- Purpose: hold the middle bearing of a long, fast drive tube inside a robot's hollow forearm. It is fixed at one end only.
- Fixed end: a seat of 37.5 mm diameter, 14 mm deep, in a steel flange. The seat's floor is the datum.
- Bearing: 15 × 32 × 9 mm, from 194 to 203 mm. It must be free to slide lengthwise, as the drive tube grows with heat.
- The bearing already sits on the drive tube and is pushed in blind from the far end.
- The drive tube, up to 15.9 mm across, passes right through and turns at up to 4,517 rpm.
- Stiffness: no more than 0.01 mm of give under 10 N at the bearing.
- Clear space around: 90 mm diameter.
- Yearly need: 300.

Stiffness decides the section. A 38.1 mm aluminium tube with a 28.6 mm bore has I = 70,700 mm⁴. Over the 184 mm from the seat's mouth to the bearing's centre it gives 10 × 184³ / (3 × 69,000 × 70,700) = 0.004 mm under 10 N.

Drawn 6061 tube comes close to the final shape, so only its ends are turned and bored.

- Foot: 37.55 mm over 15 mm, pressed into the 37.5 mm seat. No screws are needed.
- Far end: bored to 32.01 mm for 15 mm, so the bearing slides. The bore starts 1 mm behind the bearing and ends 5 mm past it, which leaves room for growth. The wall there is 3 mm.
- A 2 mm chamfer at the mouth catches the bearing, which nobody can see when it goes in.
- The overall length is 208 mm.

The part in build123d (millimetres):

```python
"""Steady tube."""

import math
from build123d import *

PRESS = 0.02


def turned(profile, on=Plane.XY):
    """A body of revolution from its half section (r, z); a third number chamfers that corner."""
    return on * Solid.revolve(Face(Wire.make_polygon([(r, 0, z) for r, z in chamfered(profile)])), 360, Axis.Z)


def chamfered(profile):
    points = []
    for k, (r, z, *size) in enumerate(profile):
        for other in (profile[k - 1], profile[(k + 1) % len(profile)]) if size else ():
            share = size[0] / math.dist((r, z), other[:2])
            points.append((r + (other[0] - r) * share, z + (other[1] - z) * share))
        points += [] if size else [(r, z)]
    return points


BEARINGS = {"685": (5, 11, 5), "MR117": (7, 11, 3), "687": (7, 14, 5), "607": (7, 19, 6), "688": (8, 16, 5), "688 2RS": (8, 16, 5), "3901": (12, 24, 10), "6902": (15, 28, 7), "6002": (15, 32, 9),
            "6806": (30, 42, 7), "RB3010": (30, 55, 10), "6807": (35, 47, 7), "6812": (60, 78, 10), "6812 2RS": (60, 78, 10), "6816": (80, 100, 10)}
ROLL_SEAT = 213
ROLL_OUTZ = 29
STEADY_AT = 440
STEADY_FOOT, STEADY_GRIP, STEADY_SEAT = 4, 14, 37.5  # the flange's seat for this tube: height of its floor over the face that the flange is bolted to, depth, diameter
STEADY_D, STEADY_BORE, STEADY_LENGTH = 38.1, 28.575, STEADY_AT + 14 - ROLL_SEAT - ROLL_OUTZ - STEADY_FOOT
STEADY_RACE = (BEARINGS["6002"][1] + PRESS / 2) / 2  # the bearing floats
STEADY_TUBE_PROFILE = [(STEADY_BORE / 2, 0), (STEADY_SEAT / 2 + 0.025, 0, 0.8), (STEADY_SEAT / 2 + 0.025, STEADY_GRIP + 1), (STEADY_D / 2, STEADY_GRIP + 1), (STEADY_D / 2, STEADY_LENGTH),
                       (STEADY_RACE, STEADY_LENGTH, 2), (STEADY_RACE, STEADY_LENGTH - 15), (STEADY_BORE / 2, STEADY_LENGTH - 15)]

with BuildPart() as tube:
    add(turned(STEADY_TUBE_PROFILE))

result = tube.part
```
